- Chassis of a 0.72 kg desk robot on three wheels; it also closes the body from below. 1,500 a year, indoors.
- Datum: ground under the body's centre; front is −y, z up, mm.
- Body skirt: inside 118 x 128, lower edge z 15, wall 2; its outside runs through (±36.5, ±66), (±45.5, ±63.5) and (±61, ±38). Front corners notched beyond x ±45.3, y −49, up to z 40. Its four 6.2 posts end at z 91, at (±36, −54.5) and (±49, 2), with pilots for 3 mm screws.
- Steering bridge: four such legs end at z 20.2, at (±34, −41) and (±34, −25).
- Steered wheel: 50 across, 11 wide, turns ±90° about (0, −38).
- Idlers: 44 across, 11 wide, at (±43.5, 32), on 4.95 pins at z 22.
- Cell holder: 58 x 29.5 x 32 at (0, 37), goes in from below, under a screwed door. Its lead leaves the cell bay forward at x 17, z 46. The door is 2.4 thick, with two 9 mm tongues at the back, at x ±21, and one captive M3 screw at (0, 2.5).
- Circuit board: underside z 58, holes at (±26.5, 19) and (±26.5, 39).
- Loads: 50 N down on the posts; 40 N up at the steered wheel.

The plate joins everything at fixed heights, so one moulding that includes the supports saves brackets and their errors. I choose ABS, injection moulded, with a 2.4 mm floor. A turned-up rim, 1.7 to 1.8 mm thick, centres the skirt with 0.3 mm of play; the idlers' slots thin it to 1 mm at the back corners.

Hollow towers rise to the body's posts and short ones to the bridge's legs. Each has a shallow socket on top and a well inside, so all eight screws go in from below and bear on 2.4 mm of plastic. Of the 40 N, each front screw at the bridge takes 16 N.

The steered wheel gets a round opening of 52 mm that runs out at the front edge. Each idler turns in a slot between two 2.8 mm cheeks, which hold its pin at both ends. The cross holes for the pins need a slide from each side of the mould; everything else draws up or down. The cell bay is a drafted box that opens downward, with finger room before and behind the holder.

The part in CadQuery (millimetres):

```python
"""Floor plate. The chassis. It closes the skirt's two notches from behind."""

import math
import cadquery as cq

DRAFT, LEAST_DRAFT, SHUT_OFF_DRAFT = 1, 0.6, 3  # the least is for tall walls and those that look upright
PLAY = 0.3  # on the diameter of a round slip fit, or on each side of a flat one
LEAD_IN = 0.4
INSERT_D, INSERT_L = 4, 4  # M3 heat-set inserts, where the user undoes a screw
CLEAR_D = {1.6: 1.8, 2: 2.2, 2.5: 2.9, 3: 3.4}
PILOT_D, PILOT_L, BOSS_D = 2.3, 7.6, 6.2  # for thread-forming screws of 3 mm
INSERT_BOSS_D = 8
ROOT_R = 0.8
SKIRT_Z, WAIST_Z, TOP_Z = 15, 40, 130
BODY_HALF_X, BODY_HALF_Y = 61, 66  # the back mirrors the front
NOTCH_X, NOTCH_Y = 45.3, -49
BODY_PLAN = [(36.5, -BODY_HALF_Y), (45.5, -63.5), (BODY_HALF_X, -38)]
LEAN = 2.5
WALL = 2
TOWERS = [(side * x, y) for x, y in ((36, -54.5), (49, 2)) for side in (-1, 1)]  # the floor's towers meet posts from the roof
TOWER_Z = 91
WHEEL_R, DRIVE_R = 22, 25  # the idlers and the steered wheel
TYRE_W = 11
TRACK = 87
STEER_Y, IDLER_Y = -38, 32  # the steered wheel runs just behind the front wall
FLOOR_T, RIM_T, RIM_H = 2.4, 1.6, 7
FLOOR_TOP = SKIRT_Z + FLOOR_T
WELL_D, WELL_WALL, WELL_FLOOR, WELL_SOCKET = 6.6, 1.6, 2.4, 1.2  # a screw's well, at its head
WHEEL_GAP = 0.8
STEER_HOLE_R = DRIVE_R + 1
CHEEK_T, CHEEK_R, CHEEK_FOOT = 2.8, 6, 22
WELL_HALF = TYRE_W / 2 + WHEEL_GAP
AXLE_HOLE = 5.15
AXLE_HEAD_D = 7
PACK = (58, 29.5, 32)
BAY_Y, BAY_WALL = 37, 1.8
BAY_L, BAY_W, BAY_H = PACK[0] + 2 * PLAY, PACK[1] + 2 * PLAY, PACK[2] + PLAY
BAY_FRONT, BAY_BACK, BAY_CEILING = BAY_Y - BAY_W / 2, BAY_Y + BAY_W / 2, FLOOR_TOP + BAY_H
BAY_TOP = BAY_CEILING + BAY_WALL
LEAD_ROOM = (48, 11)  # ahead of the holder, between two ribs, for a finger and for the slack of its lead
THUMB_ROOM = (20, 8.5, 14)  # behind the holder
ROOM_FRONT = BAY_FRONT - LEAD_ROOM[1]
DOOR_SCREW_Y, DOOR_TAB_W, DOOR_PAD_T = 2.5, 11, 2.4
WASHER_RECESS = (7, 1)
TONGUE_X, TONGUE_W, TONGUE_L, TONGUE_T = 21, 9, 2.5, 1.2
TONGUE_Y = BAY_BACK + BAY_WALL + 0.5  # the edge of the ledges that the door's tongues lie on
PACK_LEAD_X, PACK_LEAD_Z, PLUG_WINDOW = 17, 46, (9, 7)
LEG_X = 34
LEG_Y = (-3, 13)
LEG_Z = SKIRT_Z + 5.2
LEGS = [(side * LEG_X, y) for side in (-1, 1) for y in LEG_Y]
FLOOR_SCREWS = [(x, y, TOWER_Z) for x, y in TOWERS] + [(x, STEER_Y + y, LEG_Z) for x, y in LEGS]
MAIN_BOARD_Y = 29
MAIN_BOARD_Z = 58
MAIN_HOLES = [(x, y) for y in (-10, 10) for x in (-26.5, 26.5)]


def level(z, x=0, y=0):
    return cq.Workplane("XY", origin=(x, y, z))


def run(height, angle=DRAFT):
    """How far a drafted face leans over a height."""
    return height * math.tan(math.radians(angle))


def plan(corners, inset, z):
    """An outline that is symmetric both ways, from the corners of its front right quarter."""
    right = [*corners, *[(x, -y) for x, y in corners[::-1]]]
    points = [*right, *[(-x, -y) for x, y in right]]
    return level(z).polyline(points).close().offset2D(-inset, "intersection")


def turned(*points):
    """A half section of (radius, z) corners, revolved about z."""
    return cq.Workplane("XZ").polyline(points).close().revolve(360, (0, 0, 0), (0, 1, 0))


def drafted(x0, x1, y0, y1, z0, z1, angle=DRAFT):
    """The rectangle at z0, drawn up or down to z1; its sides lean in by angle on the way, or out if that is negative."""
    width, length = abs(x1 - x0), abs(y1 - y0)
    if angle < 0:  # draw it from its wide end
        growth = 2 * run(abs(z1 - z0), -angle)
        width, length = width + growth, length + growth
        z0, z1 = z1, z0
    return level(z0, (x0 + x1) / 2, (y0 + y1) / 2).rect(width, length).extrude(z1 - z0, taper=abs(angle))


def peg(d, z0, z1, angle=DRAFT):
    """A round boss or core, d across at its tip z1, that grows toward its root z0."""
    return turned((0, z0), (d / 2 + run(abs(z1 - z0), angle), z0), (d / 2, z1), (0, z1))


def bore(d, depth, lead=LEAD_IN):
    """The room of a bore that runs down from z = 0, with its lead-in."""
    return turned((0, 0), (0, -depth), (d / 2, -depth), (d / 2, -lead), (d / 2 + lead, 0))


def insert_hole(depth):
    return bore(INSERT_D, depth, 0.2)


def pilot_hole(depth=PILOT_L):
    """The room of a cored pilot hole that runs down from z = 0, with its lead-in."""
    r, lean = PILOT_D / 2, run(depth / 2, LEAST_DRAFT)
    return turned((0, 0), (0, -depth), (r - lean, -depth), (r + lean, -LEAD_IN), (r + LEAD_IN, 0))


def skirt(inset, top):
    """The body's skirt up to top, set in by inset at the waist."""
    foot_inset = inset - run(WAIST_Z - SKIRT_Z, LEAST_DRAFT)
    return plan(BODY_PLAN, foot_inset, SKIRT_Z).extrude(top - SKIRT_Z, taper=LEAST_DRAFT)


def hull(inset, top):
    """The body's form up to top, a skirt under a taper, set in by inset."""
    return skirt(inset, WAIST_Z).union(plan(BODY_PLAN, inset, WAIST_Z).extrude(top - WAIST_Z, taper=LEAN))


def notches(wall=0):
    """The room of the skirt's two corner notches, grown by wall."""
    room = drafted(
        NOTCH_X - wall, 2 * BODY_HALF_X, -2 * BODY_HALF_Y, NOTCH_Y + wall, WAIST_Z + wall, SKIRT_Z, -LEAST_DRAFT
    )
    return room.mirror("YZ", union=True)


def bay(wall=0):
    """The room of the cell bay with its two finger rooms, grown by wall."""
    half = BAY_L / 2 + wall
    room = drafted(-half, half, ROOM_FRONT - wall, BAY_BACK + wall, BAY_CEILING + wall, SKIRT_Z, -LEAST_DRAFT)
    width, reach, height = THUMB_ROOM
    half = width / 2 + wall
    return room.union(drafted(-half, half, BAY_Y, BAY_BACK + reach + wall, FLOOR_TOP + height + wall, SKIRT_Z, -DRAFT))


def door_tab(gap, z, thickness):
    """The round-ended screw tab of the battery door, grown by gap."""
    width = DOOR_TAB_W + 2 * gap
    return level(z, 0, DOOR_SCREW_Y + DOOR_TAB_W / 2).slot2D(DOOR_TAB_W + width, width, 90).extrude(thickness)


def door(gap):
    """The battery door, with its screw tab and the roots of its tongues, grown by gap."""
    edge = gap + 0.1
    half, thumb = BAY_L / 2 + edge, THUMB_ROOM[0] / 2 + edge
    body = drafted(-half, half, ROOM_FRONT - edge, BAY_BACK + edge, SKIRT_Z, FLOOR_TOP, 0)
    body = body.union(drafted(-thumb, thumb, BAY_Y, BAY_BACK + THUMB_ROOM[1] + edge, SKIRT_Z, FLOOR_TOP, 0))
    for x in (-TONGUE_X, TONGUE_X):
        half = TONGUE_W / 2 + gap
        body = body.union(drafted(x - half, x + half, BAY_Y, TONGUE_Y + gap - PLAY, SKIRT_Z, FLOOR_TOP, 0))
    return body.union(door_tab(gap, SKIRT_Z, FLOOR_T))


def screw_well(top):
    """The room for a screw that comes from below and bears under top."""
    return peg(WELL_D, SKIRT_Z, top - WELL_FLOOR, LEAST_DRAFT)


def plug_window():
    """The notch in the bay's upper front edge that the cell holder's plug passes."""
    width, height = PLUG_WINDOW
    return drafted(
        PACK_LEAD_X - width / 2, PACK_LEAD_X + width / 2, ROOM_FRONT - 2 * BAY_WALL, ROOM_FRONT + 0.5,
        PACK_LEAD_Z - height / 2, BAY_TOP, -SHUT_OFF_DRAFT,
    )


inset, cheek = WALL + PLAY, WELL_HALF + CHEEK_T

# Plate with a turned-up rim that centres the skirt
tray = (
    plan(BODY_PLAN, inset + RIM_T - run(WAIST_Z - FLOOR_TOP), WAIST_Z)
    .extrude(FLOOR_TOP - WAIST_Z, taper=DRAFT)
    .faces("<Z").edges().fillet(ROOT_R)
)
floor = skirt(inset, SKIRT_Z + RIM_H).cut(tray)
floor = floor.union(notches(RIM_T).intersect(hull(inset, TOP_Z))).cut(notches())

# Opening for the steered wheel, which runs out at the front edge
floor = floor.cut(peg(2 * STEER_HOLE_R, WAIST_Z, SKIRT_Z).translate((0, STEER_Y, 0)))
floor = floor.cut(
    drafted(-STEER_HOLE_R / 2, STEER_HOLE_R / 2, STEER_Y - BODY_HALF_Y, STEER_Y, SKIRT_Z, WAIST_Z, -DRAFT)
)

# Cell bay; the door's screw boss stands on a pad before it, with a recess for the retaining washer
insert_z = FLOOR_TOP + WASHER_RECESS[1]
floor = (
    floor.union(bay(BAY_WALL))
    .union(door_tab(PLAY + BAY_WALL, FLOOR_TOP, DOOR_PAD_T))
    .union(peg(INSERT_BOSS_D, FLOOR_TOP, insert_z + INSERT_L + 1).translate((0, DOOR_SCREW_Y, 0)))
    .cut(bay())
    .cut(door(PLAY))
    .cut(level(FLOOR_TOP, 0, DOOR_SCREW_Y).circle(WASHER_RECESS[0] / 2).extrude(WASHER_RECESS[1]))
    .cut(insert_hole(INSERT_L + 1).rotate((0, 0, 0), (1, 0, 0), 180).translate((0, DOOR_SCREW_Y, insert_z)))
)
for side in (-1, 1):
    ledge = level(FLOOR_TOP - TONGUE_T - 0.1, side * TONGUE_X, TONGUE_Y).box(
        TONGUE_W + 2 * PLAY, TONGUE_L + PLAY, TONGUE_T + 0.1, centered=(True, False, False)
    )
    floor = floor.cut(ledge)

# Two ribs keep the holder out of the front finger room
for side in (-1, 1):
    rib = drafted(
        side * LEAD_ROOM[0] / 2, side * (BAY_L + BAY_WALL) / 2, BAY_FRONT - RIM_T, BAY_FRONT,
        BAY_CEILING, FLOOR_TOP + 1, LEAST_DRAFT,
    )
    floor = floor.union(rib)
floor = floor.cut(plug_window())

# Bosses of the main board
for x, y in MAIN_HOLES:
    floor = floor.union(peg(BOSS_D, BAY_TOP, MAIN_BOARD_Z).translate((x, MAIN_BOARD_Y + y, 0)))
    floor = floor.cut(pilot_hole(7).translate((x, MAIN_BOARD_Y + y, MAIN_BOARD_Z)))

# Wheel wells: a slot between two cheeks, and a gap in the rim for the axle pin to pass
well_growth = run(WAIST_Z - SKIRT_Z, LEAST_DRAFT)
well = (
    level(WAIST_Z)
    .slot2D(2 * (WHEEL_R + WHEEL_GAP + well_growth), 2 * (WELL_HALF + well_growth), 90)
    .extrude(SKIRT_Z - WAIST_Z, taper=LEAST_DRAFT)
)
cheek_h = WHEEL_R - FLOOR_TOP + CHEEK_R
cheek_top = CHEEK_FOOT / 2 - cheek_h / math.tan(math.radians(55))
cheeks = (
    cq.Workplane("YZ", origin=(0, 0, FLOOR_TOP))
    .polyline([(-CHEEK_FOOT / 2, 0), (CHEEK_FOOT / 2, 0), (cheek_top, cheek_h), (-cheek_top, cheek_h)])
    .close()
    .extrude(2 * cheek, both=True)
    .intersect(drafted(-cheek, cheek, -CHEEK_FOOT, CHEEK_FOOT, FLOOR_TOP, WAIST_Z, LEAST_DRAFT))
)
for side in (-1, 1):
    place = (side * TRACK / 2, IDLER_Y, 0)
    pin_gap = drafted(
        side * (cheek + 1), side * 2 * cheek, -AXLE_HEAD_D / 2 - 1, AXLE_HEAD_D / 2 + 1, FLOOR_TOP, WAIST_Z, -DRAFT
    )
    axle = (
        cq.Workplane("YZ", origin=(side * TRACK / 2, IDLER_Y, WHEEL_R))
        .circle(AXLE_HOLE / 2)
        .extrude(cheek, both=True)
    )
    floor = (
        floor.union(cheeks.translate(place))
        .cut(well.translate(place))
        .cut(pin_gap.translate(place))
        .cut(axle)
    )

# Towers for the shell's posts and short ones for the bridge's legs, each with a socket on top and a screw well inside
for x, y, top in FLOOR_SCREWS:
    tower = peg(WELL_D + 2 * WELL_WALL, FLOOR_TOP, top + WELL_SOCKET, LEAST_DRAFT)
    floor = (
        floor.union(tower.translate((x, y, 0)))
        .cut(screw_well(top).translate((x, y, 0)))
        .cut(bore(BOSS_D + PLAY, WELL_SOCKET, 0.6).translate((x, y, top + WELL_SOCKET)))
        .cut(level(top + WELL_SOCKET, x, y).circle(CLEAR_D[3] / 2).extrude(-(WELL_SOCKET + WELL_FLOOR)))
    )

result = floor
```
